The cabin on a motion platform has side skirts, and these hang from the outer lower edges of the platform's two long beams.

- Each beam is a welded steel box with an upright outer web. Its underside is open between two flat edges, each 10 wide, and the outer one is flush with the web's face.
- Skirt bolts: M10, 15 mm outside the web's face, 190 apart. Measured from the beam's middle, they run from 1,805 towards the front to 2,945 towards the rear, 26 in all.
- Load: 300 N down at any bolt.
- Nothing may reach more than 10 mm below the beam's underside or 60 mm beyond its web.
- One is needed per beam, 24 a year. It is painted together with the frame.

The beam offers no outward edge at the bottom, so a flat bar is welded under it as a lip. It is S355, sawn to 4,950 and drilled in a jig.

A width of 60 covers the beam's 10 mm edge, with 5 beyond it for a weld, and lets 45 stand out. The bolt line then falls on the strip's centre, 15 from the web and 30 from the free edge, so the bar can be turned either way across its width for drilling.

It is 5 thick. A 300 N pull, 15 mm from the web, bends it with 4.5 N m; even if only 30 mm of its length helps, that is 36 N/mm². The 26 holes are 11 mm, the medium fit for M10. That leaves a bolt only 0.5 mm each way, so long skirts need holes slotted along their length. The ends run 65 and 135 past the last holes.

CAD program (OpenSCAD, mm):

```openscad
// Sole strip.
//
// x runs rearward from the beam's middle; y = 0 is the bolt line, 15 outside the web's face; the top, z = 5, lies against the beam's underside.

$fn = 96;
eps = 0.01;

BEAM_L = 7600;
SKIN = 5;
HALF = BEAM_L / 2;  // the holes are counted from the beam's middle
HOLE_D = 11;
RAIL_PITCH = 190;
RAIL_Y = [for (k = [0 : floor(BEAM_L / RAIL_PITCH) - 1]) RAIL_PITCH * (k + 0.5) - HALF];
SOLE_W = 60;
SOLE_FROM = -1870;
SOLE_TO = 3080;

// A hole that goes down from the origin, open at both ends.
module bore(d, depth) {
    translate([0, 0, -depth - eps])
        cylinder(d = d, h = depth + 2 * eps);
}

function within(stations, start, end) =
    [for (y = stations) if (start + HOLE_D < y && y < end - HOLE_D) y];

difference() {
    translate([SOLE_FROM, -SOLE_W / 2, 0])
        cube([SOLE_TO - SOLE_FROM, SOLE_W, SKIN]);
    for (y = within(RAIL_Y, SOLE_FROM, SOLE_TO))
        translate([y, 0, SKIN])
            bore(HOLE_D, SKIN);
}
```
